Knives for a flail rotor that turns at 4,000 rpm and cuts rough grass over 500 mm, with hidden stones. They hang at 20 places, 23.7 mm apart, two blades to a place, so 16,000 blades are needed a year. The places stand in five rows round the rotor, 72° apart; neighbours are never in the same row, and places within a row are at least 71 mm apart. Each place has a 14 mm bush, 58 mm from the rotor's axis, between lugs 7 mm apart; the pair must swing freely there. Nothing may reach further than 120 mm from the axis. Owners change worn knives in the field and want long use from each.

Two identical blades, back to back, make a Y. At 3 mm each they fill 6 of the 7 mm between the lugs and still swing. The hole is 14.4 mm on the 14 mm bush, and a 5.2 mm hole further out takes a rivet that keeps the pair together.

The 26 mm wide shank bends by 45° into a wing. A pair spreads 51 mm at a pitch of 23.7, so neighbours overlap and no strip stays uncut. The tips reach 114 mm. The bend has an inside radius of 6 mm, twice the thickness, to avoid cracks.

A blade weighs about 38 g and pulls on its bush with some 560 N. Beside the hole 35 mm² of steel remain, so the pull makes only 16 MPa there. The bend bears more: the wing's share of the pull, 280 N, acts 12.6 mm beside the shank's middle, and these 3.5 N m on a section modulus of 39 mm³ make 90 MPa. Tempered C45 yields at over 400 MPa, so stones are the real load. C45 is cut and bent soft, then hardened and tempered for edge and toughness. Both edges of the wing are ground at 30° to a 0.5 mm land, so a worn knife is turned round.

The model, in build123d:

```python
"""Blade. Half of a Y knife: the wing lies flat, and both its edges are ground, so that it can be turned round.

The origin lies under the bend's sharp corner; the bush's hole is 32 mm from that corner, down the sloping shank.
"""

import math
from build123d import *

SIDES = (-1, 1)  # the wing's two edges, toward -y and +y
KNIFE_BUSH = (10.2, 14)
BLADE_T, BLADE_W, BLADE_SHANK, BLADE_WING, BLADE_ANGLE, BLADE_R = 3, 26, 32, 32, 45, 6
BLADE_RIVET = 18.5
BEVEL_LAND = 0.5
BEVEL_ANGLE = 30


def sin(angle):
    return math.sin(math.radians(angle))


def cos(angle):
    return math.cos(math.radians(angle))


def tan(angle):
    return math.tan(math.radians(angle))


def polar(r, angle, centre=(0, 0)):
    return centre[0] + r * cos(angle), centre[1] + r * sin(angle)


def rounded(points, radius=0):
    """A polygon with round corners; a third number in a point is that corner's own radius."""
    corners, ends = [Vector(*p[:2]) for p in points], []
    for k, p in enumerate(corners):
        r = points[k][2] if len(points[k]) > 2 else radius
        a, b = (corners[k - 1] - p).normalized(), (corners[(k + 1) % len(corners)] - p).normalized()
        half = a.get_angle(b) / 2
        ends.append((p + a * (r / tan(half)), p + (a + b).normalized() * (r / sin(half) - r), p + b * (r / tan(half))) if r else (p,))
    edges = [Edge.make_three_point_arc(*e) for e in ends if len(e) == 3]
    edges += [Edge.make_line(ends[k - 1][-1], e[0]) for k, e in enumerate(ends) if (ends[k - 1][-1] - e[0]).length > 1e-6]
    return Face(Wire(edges))


def folded(line, t, r):
    """The section of folded sheet: its thickness lies to the right of the line, r is the inside radius."""
    points = [Vector(*p) for p in line]
    ways = [(b - a).normalized() for a, b in zip(points, points[1:])]
    near, far = [], []
    for k, p in enumerate(points):
        a, b = ways[max(k - 1, 0)], ways[min(k, len(ways) - 1)]
        q, turn = p + Vector(a.Y + b.Y, -a.X - b.X) * (t / (1 + a.dot(b))), a.cross(b).Z
        radii = (0, 0) if abs(turn) < 1e-9 else (r, r + t) if turn > 0 else (r + t, r)
        near.append((p.X, p.Y, radii[0]))
        far.append((q.X, q.Y, radii[1]))
    return rounded(near + far[::-1])


def pierce(d, points):
    """Round holes in the open sketch."""
    with Locations(*points):
        Circle(d / 2, mode=Mode.SUBTRACT)


SHANK = Plane((-BLADE_SHANK * cos(BLADE_ANGLE), 0, BLADE_T - BLADE_SHANK * sin(BLADE_ANGLE)), x_dir=(cos(BLADE_ANGLE), 0, sin(BLADE_ANGLE)), z_dir=(-sin(BLADE_ANGLE), 0, cos(BLADE_ANGLE)))
bevelled = True

with BuildPart() as blade:
    with BuildSketch(Plane.XZ):
        heel = BLADE_SHANK + BLADE_W / 2
        add(folded([polar(-heel, BLADE_ANGLE, (0, BLADE_T)), (0, BLADE_T), (BLADE_WING + 1, BLADE_T)], BLADE_T, BLADE_R))
    extrude(amount=BLADE_W / 2, both=True)
    with BuildSketch(SHANK):
        Rectangle(BLADE_W, BLADE_W + 2, align=(Align.MAX, Align.CENTER))
        pierce(BLADE_W, [(0, 0)])
        Circle(KNIFE_BUSH[1] / 2 + 0.2)
        with Locations((BLADE_RIVET, 0)):
            Circle(2.6)
    extrude(amount=-BLADE_T, mode=Mode.SUBTRACT)
    if bevelled:
        with BuildSketch(Plane.YZ):
            for s in SIDES:
                add(rounded([(s * (BLADE_W / 2 + 1), BEVEL_LAND - tan(BEVEL_ANGLE)), (s * (BLADE_W / 2 + 1), BEVEL_LAND + 6 * tan(BEVEL_ANGLE)), (s * (BLADE_W / 2 - 6), BEVEL_LAND + 6 * tan(BEVEL_ANGLE))]))
        extrude(amount=2 * BLADE_WING, both=True, mode=Mode.SUBTRACT)

result = blade.part
```
